An encoder's glass code disc has to be carried on the end of a motor shaft, square and centred, at up to 5000 rpm. Heights are from the shim on which the carrier stands.

- Shaft stub: 7.99 mm across, reaching to 8.7 mm. The shim is 14 mm outside.
- Glass: 33.2 mm outside, 14.5 bore, 1 thick, with its front face at 0.5 mm. Its track, on a 14.5 mm radius, is read by light from behind and must be shifted true by 0.1 mm before it is bonded.
- An emitter's housing leaves 21 mm of diameter free behind the glass. A circuit board lies at 10.7 mm.
- The carrier must be turned on the shaft to align it, then locked. A 1.5 mm key can reach in from the side from 4.2 mm upward, at two places 90 degrees apart.
- Air up to 97 °C; 20,000 a year.

Squareness and centring decide the signal, so bore, nose and disc seat are turned in one clamping. Brass C360 cuts cleanly and takes fine threads.

The bore is 8 mm, a 0.01 mm play on the stub. The nose is 14.3 mm across, which leaves the glass 0.1 mm to shift each way until its track runs true. It reaches through the glass and 0.5 mm beyond, so the metal, not the glass, stands on the shim. The glass is bonded to a shoulder behind it, out to 17.5 mm diameter. That gives the glue a ring 1.5 mm wide and stays clear of both the light and the emitter's housing.

Two M3 set screws, 90 degrees apart at 5.4 mm, lock the hub where the key can reach them. The wall gives them 4.75 mm of depth, so 4 mm screws lie below the surface. The hub is 8.5 mm long, 2.2 short of the board.

The model, in build123d:

```python
"""Disc hub."""

from build123d import *

LEAD_IN = 0.5
STUB_D = 8
CODE_ID = 14.5
CODE_T = 1
CENTRING_PLAY = 0.2  # room to shift the glass on its hub until the track runs true
DISC_HUB_D = 17.5
DISC_HUB_L = 8.5
NOSE_PROUD = 0.5
SET_SCREW_Z = 5.4
SET_SCREW_ANGLES = (225, 315)
UP = (Align.CENTER, Align.CENTER, Align.MIN)


def section(profile):
    """Half a section through the axis, to be revolved."""
    with BuildSketch(Plane.XZ) as half:
        Polygon(*[(p[0] / 2, p[1]) for p in profile], align=None)
        for d, z, radius in (p for p in profile if len(p) == 3):
            fillet(half.vertices().sort_by_distance((d / 2, z, 0))[0], radius)
    return half.sketch


def mouth(bore, face, way, edge=LEAD_IN):
    """The lead-in of a bore that starts at that face."""
    return [(bore + 2 * edge, face), (bore, face + way * edge)]


def shaft_step(d, z, way, edge=0.3):
    """The chamfered start of a diameter at z; it runs on that way."""
    return [(d - 2 * edge, z), (d, z + way * edge)][::way]


DISC_HUB_OUTSIDE = [*shaft_step(CODE_ID - CENTRING_PLAY, 0, 1), (CODE_ID - CENTRING_PLAY, NOSE_PROUD + CODE_T), (DISC_HUB_D, NOSE_PROUD + CODE_T), *shaft_step(DISC_HUB_D, DISC_HUB_L, -1)]

with BuildPart() as hub:
    revolve(section([*mouth(STUB_D, 0, 1)[::-1], *DISC_HUB_OUTSIDE, (STUB_D, DISC_HUB_L)]))
    with Locations(*[Rot(0, 0, a) * Pos(0, 0, SET_SCREW_Z) * Rot(0, 90, 0) for a in SET_SCREW_ANGLES]):
        Cylinder(3 / 2, DISC_HUB_D / 2, align=UP, mode=Mode.SUBTRACT)

result = hub.part
```
